The lid of a low sorting robot is also its load surface. It tips 35° to let a parcel slide off to the side. Datum: the middle of the lid's top, x forward.

- It closes a round opening, 506 mm across, with two flats 428 mm apart. At its top, the body round it is 550 mm across, and about 480 over its flats.
- A steel frame below it does the tipping. It has four M5 threads at x ±110, y ±50, for button-head screws 2.75 mm high.
- Parcels weigh up to 10 kg and must not catch on anything.
- When shut it may be loaded with 300 N, even at its edge. Four posts at x ±146, y ±128 then support it from below.
- Made 100 times a year.

The lid has to be smooth, flat and light to tip, so it is a 6 mm aluminium plate cut by laser.

Its outline follows the opening and laps it by 12 mm all round: 530 mm across, with flats 452 mm apart. That stays inside the body.

The worst load is 300 N at the front edge, 119 mm outside the posts. If 200 mm of width carries it, the stress is 300 x 119 / (200 x 6² / 6) = 30 MPa, so the plate needs no ribs.

The screws decide the rest. Each sits in a counterbore 10.5 mm wide and 3 mm deep, so its head ends 0.25 mm below the surface and no parcel can catch on it. Another 3 mm of plate stays under the head. The program draws all edges sharp. On the finished plate the outline, on both faces, and the counterbores' edges must be chamfered 0.3 mm, so that they cut neither hands nor parcels.

The part in build123d (millimetres):

```python
"""Parcel lid."""

from build123d import *

def corners(x, y, about=(0, 0)):
    return [(about[0] + i * x, about[1] + j * y) for i, j in ((1, 1), (-1, 1), (-1, -1), (1, -1))]


CLEAR = {3: 3.4, 4: 4.5, 5: 5.5, 6: 6.6, 8: 9, 10: 11, 12: 13.5, 16: 17.5}  # ISO 273 medium
SORTER_LID = 6
PARCEL_LID = (530, 452)
PARCEL_LID_SCREWS, SCREW_SEAT = corners(110, 50), 10.5  # and the counterbore for an M5 head
LID_WEB = 3
CUT, KEEP = Mode.SUBTRACT, Mode.INTERSECT
CENTRE = [(0, 0)]


def pad(sketch, z0, z1, on=Plane.XY, mode=Mode.ADD):
    """Extrudes a sketch between two heights over a plane."""
    extrude(on.offset(z0) * sketch, amount=z1 - z0, dir=on.z_dir, mode=mode)


def block(length, width, z0, z1, at=CENTRE, r=0, on=Plane.XY, mode=Mode.ADD):
    with BuildSketch() as sketch:
        with Locations(*at):
            RectangleRounded(length, width, r) if r else Rectangle(length, width)
    pad(sketch.sketch, z0, z1, on, mode)


def boss(d, z0, z1, at=CENTRE, on=Plane.XY, mode=Mode.ADD):
    with BuildSketch() as sketch:
        with Locations(*at):
            Circle(d / 2)
    pad(sketch.sketch, z0, z1, on, mode)


def bore(d, z0, z1, at=CENTRE, on=Plane.XY):
    boss(d, z0, z1, at, on, CUT)


with BuildPart() as lid:
    boss(PARCEL_LID[0], -SORTER_LID, 0)
    block(600, PARCEL_LID[1], -SORTER_LID, 0, mode=KEEP)
    bore(CLEAR[5], -SORTER_LID, 0, PARCEL_LID_SCREWS)
    bore(SCREW_SEAT, LID_WEB - SORTER_LID, 0, PARCEL_LID_SCREWS)

result = lid.part
```
